At each fingertip of a pneumatic glove, a bellows ends in a small mount. Its base is sewn to the glove; this part closes it and holds the bellows.

Heights are from the bellows' axis, positive away from the finger; x runs from the mount's bellows end.
- The base is 12 mm long. Its springy side walls are 15.2 mm apart inside and 0.9 thick. They rise to 2.6, and a slot 0.6 wide along the inside of each frees it down to -7. Each wall has a window 4 mm long, centred at x = 6, from -0.3 to 1.1 high.
- The base gives a stop at height 0 from x = 10.5 on; elsewhere it lies at -0.3.
- The plugged neck is 9.8 mm across to x = 3.2, then flares to 11 and ends at x = 5. The plug's collar, 11.2 across, ends at x = 6.8.
- A vacuum of 80 kPa pulls the bellows out with 13 N, half of it on this part. A pressure of 130 kPa, at which the relief valve opens, pushes it in with 21 N, again half on this part.
- Clinic staff remove it without glue or special tools.
- 100 a year.

Snapping in by hand, and out again when a side wall is levered aside, decides this shape. It is a half-round arch of 7.4 mm radius and 12 mm length, which leaves 0.2 mm to each side wall. A latch on each side reaches 8.1 mm from the middle, so it catches 0.5 mm in the window. Its leading side is sloped to spread the walls, its rear side is flat, and it is 3.6 mm long for the 4 mm window.

Inside, a land of 9.6 mm squeezes the 9.8 mm neck on its plug over the first 3 mm. Behind it a chamber of 11.6 mm takes bell and collar, and the step between them carries the 7 N. The arch is still 1.6 mm thick there. The last 5 mm are solid, and the final 1.5 mm rest on the base's stop; in front of it the 0.3 mm gap lets the cap press on the neck until it latches. Under pressure the collar pushes on the solid end with 11 N. The ends of the two latches pass this to their windows over 0.6 mm², at 18 MPa, and PA12 bears over 40.

At 100 a year I print it in PA12 powder, standing on end so that the arch shows no steps.

The part in CadQuery (millimetres):

```python
"""Tip cap. x runs as in the brief, but z points toward the finger: a height in the brief is -z here."""

import cadquery as cq

MOUNT_W = 17
MOUNT_CROWN = 7.4
THROUGH_L = 14
TIP_L = 12
TIP_EDGE = 0.4
MOUNT_SEAM = 0.2  # the edges of the tip cap's end face are broken, also where it meets the base
LAND_D, LAND_L, CHAMBER_D, CHAMBER_END = 9.6, 3, 11.6, 7  # the land squeezes the neck on to its plug, which stretches it to 9.8
CHEEK_T = 0.9
WINDOW_L = 4
LATCH_H = 1
LATCH_CATCH = 0.5
LATCH_PLAY = 0.1
BARB_WELL_D = 7


def along_x(*profile):
    """A round part from its half section, as (x, radius)."""
    return cq.Workplane("XY").polyline(profile).close().revolve(360, (0, 0, 0), (1, 0, 0))


def mount_room(length):
    """What base and cap leave free, from x = 0. At TIP_L, used here: a land for the neck, and a chamber for its bell and the plug's collar. The other lengths are for the glove's other mounts."""
    socket = [(0, 0), (0, LAND_D / 2 + TIP_EDGE), (TIP_EDGE, LAND_D / 2), (LAND_L, LAND_D / 2), (LAND_L, CHAMBER_D / 2)]
    front = [(length - x, r) for x, r in socket]
    if length == THROUGH_L:
        return along_x(*front, *socket[::-1])
    if length == TIP_L:
        return along_x((CHAMBER_END, 0), (CHAMBER_END, CHAMBER_D / 2), *socket[::-1])
    wall = length - CHAMBER_END
    return along_x(*front, (wall, CHAMBER_D / 2), (wall, BARB_WELL_D / 2), (TIP_EDGE, BARB_WELL_D / 2), (0, BARB_WELL_D / 2 + TIP_EDGE), (0, 0))


CHEEK_Y = MOUNT_W / 2 - CHEEK_T
length = TIP_L

room, reach = mount_room(length), CHEEK_Y + LATCH_CATCH
cap = (
    cq.Workplane("YZ")
    .moveTo(-MOUNT_CROWN, 0)
    .threePointArc((0, -MOUNT_CROWN), (MOUNT_CROWN, 0))
    .close()
    .extrude(length)
)
if length == TIP_L:
    cap = cap.faces(">X").edges().chamfer(MOUNT_SEAM)

latch = (
    cq.Workplane("YZ", origin=(length / 2, 0, 0))
    .polyline([(CHAMBER_D / 2, 0), (CHAMBER_D / 2, -LATCH_H), (reach, -LATCH_H), (reach, MOUNT_SEAM - LATCH_H), (CHEEK_Y, 0)])
    .close()
    .extrude(WINDOW_L / 2 - 2 * LATCH_PLAY, both=True)
)
cap = cap.union(latch).union(latch.mirror("XZ")).cut(room)

result = cap
```
